- Job: roof of a drone's battery bay, and carrier of its main board and battery plug.
- Datum: centreline x = 0, y aft, z = 0 at the tips of the shell's bosses.
- Shell bosses, for 1.7 mm thread-forming screws from above: (±15, -37) and (±21.2, 25.5).
- Shell walls: x = ±21, and ±23.3 beside the rear bosses. Near y = -30 a post of the shell stands in to x = ±20.6 on each side.
- Below: the battery slides along y with 0.15 mm of play under z = 0, from y = -29.5 aft.
- Main board: 39 x 79, from y = -29 to 50, about 10 g. Its four grommets rest at z = 3.9, at (±16.3, -8.4) and (±16.3, 30), with 1.4 mm screws.
- Battery plug: its flange lies under z = 0, with 1.7 mm screws from below at (±8, -32.3). Two solder cups, 2.4 across, rise at x = ±2.5.
- Load: a 10 N knock on the 270 g drone puts 0.4 N on the board. The power button's switch stands on the board at (0, -5.5), and takes 1.6 N to press.
- 60,000 a year.

The battery slides right under this piece, so the underside is flat and everything stands on top. That also lets the mould part at the underside. It is moulded in ABS, 1.2 mm thick.

The plate is 40 wide and 96 long, which leaves 1 mm to the shell walls and 0.6 mm to the posts near y = -30. Only at the rear bosses does it widen, to 46.3, to reach their screws.

Four posts, 4.4 across, lift the board's grommets to 3.9. Their pilot holes run right through, so a 6 mm screw doesn't bottom. Two more posts stand over the plug's screws, because 1.2 mm of plate alone would hold only about two threads. An 8.6 x 3.6 opening between them passes both solder cups.

The loads are small. The largest, 1.6 N on the button, taken midway between the front and rear screws, 62.5 mm apart, gives 25 N mm. That is about 6 MPa in the slotted section, where ABS yields near 40. The plate sags up to 0.5 mm, so it may come to rest on the battery, which carries a harder press. So ten slots of 10 x 7 take out about 0.7 g. Two ribs, 1 wide and 1.2 high, run beside the slots for 80 mm and stiffen the plate.

The model, in build123d:

```python
"""Deck. Its underside, z = 0 in the brief, is drawn at z = DECK_Z = 43; x and y are the brief's."""

import math
from build123d import *

WALL = 1.2
RIB = 1.0
DRAFT = 1.0
LEAST_DRAFT = 0.6
SIDES = (1, -1)
SCREW_17 = dict(d=1.7, pilot=1.3, clear=1.9, well=3.7, boss=3.6)
SCREW_14 = dict(d=1.4, pilot=1.1, clear=1.6, well=3.1, boss=3.1)
DECK_Z, DECK_W, DECK_Y0, DECK_Y1 = 43, 40, -40, 56
DECK_SCREWS = [(15, -37), (21.2, 25.5)]
PLUG_Y, PLUG_SCREW_X = -32.3, 8
BOARD_Z = 47.7
BOARD_SCREWS = [(16.3, -8.4), (16.3, 30)]
GROMMET_LIP = 0.8


def oblong(x0, x1, y0, y1, r=0):
    return [(x0, y0, r), (x1, y0, r), (x1, y1, r), (x0, y1, r)]


def lean(height, angle=DRAFT):
    """What a drafted wall gives over its height."""
    return abs(height) * math.tan(math.radians(angle))


def outline(corners, z=0, inset=0):
    """The closed line through corners (x, y, radius), anticlockwise, at height z and drawn in by inset."""
    points, arcs = [Vector(x, y, z) for x, y, _ in corners], []
    for k, (*_, r) in enumerate(corners):
        a, b = (points[k] - points[k - 1]).normalized(), (points[(k + 1) % len(points)] - points[k]).normalized()
        turn = math.atan2(a.cross(b).Z, a.dot(b))
        tip = points[k] + Vector(0, 0, 1).cross(a + b) * (inset / (1 + a.dot(b)))
        r = r and max(r - math.copysign(1, turn) * inset, 0.3)
        run = r * math.tan(abs(turn) / 2)
        arcs.append((tip - a * run, tip + (b - a).normalized() * (r / math.cos(turn / 2) - r), tip + b * run) if r else (tip,))
    edges = []
    for k, (before, arc) in enumerate(zip(arcs[-1:] + arcs, arcs)):
        assert (arc[0] - before[-1]).dot(points[k] - points[k - 1]) > 0, f"no room for the radius at {corners[k]}"
        edges += [Edge.make_line(before[-1], arc[0]), *([Edge.make_three_point_arc(*arc)] if len(arc) > 1 else [])]
    return Wire(edges)


def stack(corners, *levels, on=Plane.XY):
    """A solid of that outline through levels (height, inset): drafted walls, steps and bevels."""
    return Solid.make_loft([on * outline(corners, z, inset) for z, inset in levels], ruled=True)


def block(corners, z0, z1, draft=0.0, on=Plane.XY):
    """A prism that has that outline at z0 and narrows toward z1."""
    return stack(corners, (z0, 0), (z1, lean(z1 - z0, draft)), on=on) if draft else Solid.extrude(Face(on * outline(corners, z0)), on.z_dir * (z1 - z0))


def turned(x, y, *steps, on=Plane.XY):
    """A round solid about an upright axis through steps (diameter, height)."""
    profile = Wire.make_polygon([(0, 0, steps[0][1]), *((d / 2, 0, z) for d, z in steps), (0, 0, steps[-1][1])])
    return on * Pos(x, y) * Solid.revolve(Face(profile), 360, Axis.Z)


def peg(x, y, d, root, tip, draft=LEAST_DRAFT, on=Plane.XY):
    """A boss or core pin, d across at its tip and drafted toward its root."""
    return turned(x, y, (d + 2 * lean(tip - root, draft), root), (d, tip), on=on)


def pair(solid):
    return [solid, solid.mirror(Plane.YZ)]


def pilot(x, y, mouth, end, screw, on=Plane.XY):
    """A drafted hole for a thread-forming screw, with its lead-in."""
    taper = lean(end - mouth, LEAST_DRAFT)
    return turned(x, y, (screw["d"], mouth), (screw["pilot"] + taper, mouth + math.copysign(0.3, end - mouth)), (screw["pilot"] - taper, end), on=on)


def screw_boss(x, y, root, tip, screw, depth, d=None):
    add(peg(x, y, d or screw["boss"], root, tip))
    add(pilot(x, y, tip, tip + math.copysign(depth, root - tip), screw), mode=Mode.SUBTRACT)


top = DECK_Z + WALL
with BuildPart() as deck:  # roof of the battery bay
    with BuildSketch(Plane.XY.offset(DECK_Z)):
        with Locations((0, (DECK_Y0 + DECK_Y1) / 2)):
            RectangleRounded(DECK_W, DECK_Y1 - DECK_Y0, 3)
        with Locations((0, DECK_SCREWS[1][1])):
            RectangleRounded(2 * DECK_SCREWS[1][0] + 3.9, 6, 1)
        with Locations((0, 15)), GridLocations(11, 14, 2, 5):
            SlotOverall(10, 7, rotation=90, mode=Mode.SUBTRACT)
        with Locations((0, PLUG_Y)):
            RectangleRounded(8.6, 3.6, 1, mode=Mode.SUBTRACT)
        with Locations([(side * x, y) for side in SIDES for x, y in DECK_SCREWS]):
            Circle(SCREW_17["clear"] / 2, mode=Mode.SUBTRACT)
    extrude(amount=WALL)
    for side in SIDES:
        for x, y in BOARD_SCREWS:
            screw_boss(side * x, y, top, BOARD_Z - GROMMET_LIP, SCREW_14, 4.2, 4.4)
        add(peg(side * PLUG_SCREW_X, PLUG_Y, SCREW_17["boss"], top, DECK_Z + 4.2))
        add(peg(side * PLUG_SCREW_X, PLUG_Y, SCREW_17["pilot"] - 0.04, DECK_Z + 4.2, DECK_Z), mode=Mode.SUBTRACT)
    add(pair(block(oblong(12, 12 + RIB, -28, DECK_Y1 - 4), top, top + 1.2)))  # stiffening ribs

result = deck.part
```
